We need a bracket that carries one side of a serving tray on a leaning upright. There are six per robot, 18,000 a year, and the same part must fit left and right.

Datum: the upright's inner face, at the level of the rail's underside. The upright offers two M5 threads, 30 mm apart on a horizontal line, 28 mm below the datum. The rail runs horizontally along the upright's face. It is 24 mm wide, with its centre 24 mm from the face, and has M5 threads every 19 mm along its centre line. One of these lies directly above the middle of the upright's pair.

The bracket bears 64 N from the tray, and up to 17 N m when all the dishes stand at the tray's front end. The tray must lie level without adjustment. Dishes pass close below, so keep what sticks out under the rail thin. Expect spills and wiping.

An angle with one leg under the rail and one on the upright has the same section throughout. It is extruded in 6061-T6, cut to 54 mm, drilled and painted. Being symmetrical about its middle, it fits both sides.

The upper leg is 34 mm wide and carries all but the last 2 mm of the rail's width. The other hangs 42 mm down, past the screws at 28. Both are 6 mm thick, with a 4 mm radius in the corner.

The rail's screws use the threads on either side of the middle one, 38 mm apart. The 17 N m then pulls at one and presses at the other with about 450 N. Over half the bracket's length, 18 mm from the upright leg, that bends the leg to 50 MPa.

Level is set by the screws on the upright. Plain 5.5 mm holes would let the bracket turn by a degree, or 4 mm at the end of a half-metre tray. Countersunk heads centre themselves in their cones and take up that play.

The part in build123d (millimetres):

```python
"""Tray bracket."""

import math
from collections import namedtuple
from build123d import *

LEAN, ARCH_Y = 14.5, 217.5  # the upright's lean in degrees; its front edge meets the floor at ARCH_Y
ARCH_IN = 218
ARCH_MID = -45.5
TRAY_Z, TRAY_PITCH, TRAYS, LEVELS = 508, 220, 3, 7  # underside of the lowest floor
RAIL_X = 194
RAIL_H = 12
ANGLE_T, ANGLE_L, ANGLE_W, ANGLE_H, ANGLE_HOLE, ANGLE_PITCH = 6, 54, 34, 42, 28, 30  # tray brackets
X = Vector(1, 0, 0)
Z = Vector(0, 0, 1)
SIDES = (1, -1)


def tan(degrees):
    return math.tan(math.radians(degrees))


def across(y):
    """A plane seen from behind: its points are (x, z)."""
    return Plane.XZ.offset(-y)


def corners(points):
    """For each corner (x, y, radius): its place, radius, and the ways to its neighbours."""
    at = [Vector(p[0], p[1]) for p in points]
    return [(b, p[2] if len(p) > 2 else 0, (a - b).normalized(), (c - b).normalized()) for p, a, b, c in zip(points, at[-1:] + at[:-1], at, at[1:] + at[:1])]


def ring(points, plane=Plane.XY):
    """A closed wire through corners (x, y) or (x, y, radius)."""
    arcs = []
    for b, r, u, v in corners(points):
        half = math.radians(u.get_angle(v)) / 2
        arcs.append((b + u * (r / math.tan(half)), b + (u + v).normalized() * (r / math.sin(half) - r), b + v * (r / math.tan(half))) if r else (b, b, b))
    edges = []
    for arc, following in zip(arcs, arcs[1:] + arcs[:1]):
        a, m, b, c = (plane.from_local_coords(p) for p in (*arc, following[0]))
        edges += [Edge.make_three_point_arc(a, m, b)] if (a - b).length > 1e-6 else []
        edges.append(Edge.make_line(b, c))
    return Wire(edges)


def peg(at, way, d, height, angle=0):
    """A cylinder, or a cone that narrows by angle a side."""
    plane = Plane(at, z_dir=way)
    return Solid.make_cone(d / 2, d / 2 - height * tan(angle), height, plane) if angle else Solid.make_cylinder(d / 2, height, plane)


def edge_y(z, y=0):
    """Where a line along the upright, y forward of its front edge, passes the height z."""
    return ARCH_Y - z * tan(LEAN) + y / math.cos(math.radians(LEAN))


Bore = namedtuple("Bore", "at way d depth kind sink", defaults=("drill", 0))  # kind: drill, ream or tap; sink: a countersink's diameter


def bores(table):
    cutters = []
    for at, way, d, depth, _, sink in table:
        cutters.append(peg(Vector(at) - way, way, d, depth + 1))
        if sink:
            cutters.append(peg(Vector(at) - way * 0.5, way, sink + 1, (sink - d) / 2 + 1, 45))
    return cutters


LEVEL_STEP = TRAY_PITCH * (TRAYS - 1) / (LEVELS - 1)
LEVEL_Z = [TRAY_Z - RAIL_H + k * LEVEL_STEP for k in range(LEVELS)]  # tops of the brackets
LEVEL_Y = [edge_y(z - ANGLE_HOLE, ARCH_MID) for z in LEVEL_Z]
RAIL_STEP = LEVEL_Y[0] - LEVEL_Y[1]
ANGLE = [(0, 0, 1), (-ANGLE_W, 0, 1), (-ANGLE_W, -ANGLE_T, 1), (-ANGLE_T, -ANGLE_T, 4), (-ANGLE_T, -ANGLE_H, 2), (0, -ANGLE_H, 1)]
ANGLE_HOLES = [*(Bore((RAIL_X - ARCH_IN, s * RAIL_STEP, 0), -Z, 5.5, ANGLE_T) for s in SIDES), *(Bore((-ANGLE_T, s * ANGLE_PITCH / 2, -ANGLE_HOLE), X, 5.5, ANGLE_T, sink=11.3) for s in SIDES)]  # the cones set the tray level

with BuildPart() as bracket:
    with BuildSketch(across(0)):
        add(Face(ring(ANGLE)))
    extrude(amount=ANGLE_L / 2, both=True)
    add(bores(ANGLE_HOLES), mode=Mode.SUBTRACT)

result = bracket.part
```
